The wrist of a wafer arm hangs on two link pins. A body holds one end of each pin, and this part holds the other. Origin midway between the pins, x through both.

- Pins at x = -14.75 and 14.75, each with a shielded bearing 5 x 13 x 4. The links move just under this part, so the bearings must not creep toward them.
- Body: 4 mm dowels stand 2 mm out of it at (±22.25, -16.5), and it has M3 threads at (±16.75, -18.7).
- A nut at (0, -16.5) is tightened through this part and needs a 14 mm opening.
- Three M2.5 levelling screws at (±10.2, -14.7) and (0, -27.3), with 4.5 mm heads, are turned from above.
- Load: 25 N across each bearing.
- Taken off to change bearings; 100 a year.

Everything here is access and alignment; 25 N is nothing to an aluminium plate. It is milled from 6061-T6, with bearing seats and dowel holes from one set-up, so that the pins line up with the body.

The thickness is 4.5 mm: 4 mm for the bearing and a 0.5 mm lip under it. The lip's 11.6 mm bore touches only the outer ring and keeps it from creeping onto the links. The seats are bored 0.015 mm under the ring for a light press.

The dowels slide into 4.05 mm holes, and two M3 screws pull the plate down. Their heads are sunk 2.8 mm, which leaves 1.7 mm under them.

A 14 mm opening clears the nut. The levelling screws get 4.8 mm holes, so their heads go in and out without lifting the plate. About 1 mm of metal is left between these holes and the opening, which is enough since no load passes there.

The outline follows the holes, about 56 x 41 mm.

The part in CadQuery (millimetres):

```python
"""Wrist plate."""

import cadquery as cq

CLEAR = {2: 2.4, 2.5: 2.9, 3: 3.4, 4: 4.5, 5: 5.5}
LEAD_IN = 0.3
RING_PRESS = 0.015
B695 = (5, 13, 4)
LIP_695 = 11.6  # the bore of a lip that stops a 695's outer ring
LINK_SPACING = 29.5
DOWEL_SLIP = 0.05
PIN_D = 4
WRIST_PLATE_T = 4.5
WRIST_TOP, WRIST_WAIST, WRIST_NOSE, WRIST_WAIST_R = (21.75, 8.3), (28.5, -16.5), (12.5, -32.7), 5
SEAT_Y, SEAT_WELL = -16.5, (14, 7)
WRIST_SCREW_AT = (16.75, -18.7)
WRIST_DOWEL_AT = (22.25, -16.5)
LEVELLING_AT, LEVELLING_HOLE = [(-10.2, -14.7), (10.2, -14.7), (0, -27.3)], 4.8


def both_sides(point):
    return [(-point[0], point[1]), point]


def mirrored(right_half):
    """A whole outline from its right half, which runs upward."""
    return [*right_half, *[(-x, y) for x, y in reversed(right_half)]]


WRIST_PIVOTS = both_sides((LINK_SPACING / 2, 0))
BEARING_BORE = B695[1] - RING_PRESS


def wrist_plate_outline():
    corners = mirrored([WRIST_NOSE, WRIST_WAIST, WRIST_TOP])
    return cq.Sketch().polygon([*corners, corners[0]]).vertices("<X or >X").fillet(WRIST_WAIST_R)


result = (
    cq.Workplane("XY")
    .placeSketch(wrist_plate_outline())
    .extrude(WRIST_PLATE_T)
    .faces(">Z")
    .workplane(origin=(0, 0, 0))
    # bearings
    .pushPoints(WRIST_PIVOTS)
    .cskHole(BEARING_BORE, BEARING_BORE + 2 * LEAD_IN, 90, depth=B695[2])
    # bearing lips
    .pushPoints(WRIST_PIVOTS)
    .hole(LIP_695)
    # dowels
    .pushPoints(both_sides(WRIST_DOWEL_AT))
    .cskHole(PIN_D + DOWEL_SLIP, PIN_D + 0.2, 90)
    # seat nut
    .pushPoints([(0, SEAT_Y)])
    .hole(SEAT_WELL[0])
    # levelling screws
    .pushPoints(LEVELLING_AT)
    .hole(LEVELLING_HOLE)
    # screws and their heads
    .pushPoints(both_sides(WRIST_SCREW_AT))
    .cboreHole(CLEAR[3], 6, 2.8)
)
```
